- Fixes two steel rails lengthwise in a submarine's plastic hull; elsewhere they slide. Rails and load weigh about 63 kg.
- Worst case: the boat runs into a wall at 1.5 m/s and stops in 20 mm, which puts 3.5 kN on this part, fore and aft.
- Datum: hull axis, with the part's middle at y 905 from the nose.
- Below it: ABS skin, inside radius 146, and on the centreline a keelson 12 wide and 12 high.
- Above it: the rails, 50 wide and 10 thick, centred at x ±35, undersides at z −117. Each has a hole of 18.5 at y 905. An M6 screw with a 22 mm washer holds each rail down from above.
- Frames leave y 779 to 1,031 free.
- It stays dry. Two are needed a year.

The underside must match the curved skin and the top must locate steel, so I print it in PA12 and bond it in. It is 120 mm wide, as far as the rails' outer edges, and 90 mm long. That spreads 3.5 kN over roughly 10,000 mm² of adhesive, about 0.35 MPa.

Two 18.2 mm pins stand up into the rails' holes. With a 7 mm hole down the middle, each has 222 mm² left, so the bump shears them at 3,500/(2 x 222) = 7.9 MPa, which sintered nylon bears.

The pins end 0.5 mm below the rails' top faces, so the washers clamp steel and not the pins. The 7 mm holes are 12 deep, for M6 inserts. A 0.8 mm chamfer leads the rails on. The slot over the keelson is 12.4 wide and 3.5 mm higher than the keelson.

CAD program (CadQuery, mm):

```python
"""Chock."""

import math
import cadquery as cq

SIDES = (1, -1)
FAR = 400
HULL_ROWS = [(0, 0), (20, 59), (60, 90), (160, 126), (300, 149), (500, 156), (900, 150), (1300, 143), (1550, 127), (1750, 99), (1900, 60), (1955, 26)]  # y, radius
NOSE_Y = 167
TAIL_Y = 1750
WALL = 4
BOND = 0.2
SPIGOT = 18
FRAME_T = 12
KEELSON_H, ROUTER_R = 12, 3.5
RAIL_X = 35
RAIL_W = 50
RAIL_T = 10
RAIL_Z = -107
CHOCK_Y = 905
CHOCK_L = 90
CHOCK_PIN_D = 18.2


def polar(r, angle, z=0):
    return cq.Vector(r * math.cos(math.radians(angle)), r * math.sin(math.radians(angle)), z)


def hull_line(inset):
    """The meridian in the XY plane, inset from the skin."""
    line = cq.Edge.makeSpline([cq.Vector(r, y, 0) for y, r in HULL_ROWS], [cq.Vector(1, 0, 0), polar(1, 130)], scale=False)
    spots = [(k / 60) ** 1.5 for k in range(61)]
    ways = [line.tangentAt(t) for t in spots]
    points = [line.positionAt(t) + cq.Vector(-w.y, w.x, 0) * inset for t, w in zip(spots, ways)]
    return cq.Edge.makeSpline(points, [ways[0], ways[-1]], scale=False)


hull_table = [(p.y, p.x) for p in hull_line(WALL + BOND).positions([k / 1000 for k in range(1001)])]


def hull_r(y):
    k = next(k for k, (y1, _) in enumerate(hull_table) if k and y1 >= y)
    (y0, r0), (y1, r1) = hull_table[k - 1], hull_table[k]
    return r0 + (r1 - r0) * (y - y0) / (y1 - y0)


def hull_body():
    """The hull from the nose spigot to the tail spigot, solid."""
    first, last, count = NOSE_Y - 2 * SPIGOT, TAIL_Y + 2 * SPIGOT, 24
    stations = [first + (last - first) * k / (count - 1) for k in range(count)]
    return cq.Solid.makeLoft([cq.Wire.makeCircle(hull_r(y), cq.Vector(0, y, 0), cq.Vector(0, 1, 0)) for y in stations])


def keel_z(y):
    return -math.sqrt(hull_r(y) ** 2 - (FRAME_T / 2) ** 2)


half, top = RAIL_X + RAIL_W / 2, RAIL_Z - RAIL_T
CHOCK_HOLES = [(s * RAIL_X, 0) for s in SIDES]

slot = (
    cq.Workplane("XY", origin=(0, CHOCK_Y, keel_z(CHOCK_Y) + KEELSON_H + ROUTER_R))
    .rect(FRAME_T + 2 * BOND, 2 * CHOCK_L)
    .extrude(-FAR)
)
pin_plane = cq.Workplane("XY", origin=(0, CHOCK_Y, RAIL_Z - 0.5))
pins = (
    pin_plane.pushPoints(CHOCK_HOLES)
    .circle(CHOCK_PIN_D / 2)
    .extrude(-RAIL_T)
    .faces(">Z")
    .edges()
    .chamfer(0.8)
)
holes = pin_plane.pushPoints(CHOCK_HOLES).circle(7 / 2).extrude(-12)

result = (
    cq.Workplane("XY", origin=(0, CHOCK_Y, top))
    .rect(2 * half, CHOCK_L)
    .extrude(-FAR)
    .intersect(cq.Workplane(obj=hull_body()))
    .cut(slot)
    .union(pins)
    .cut(holes)
)
```
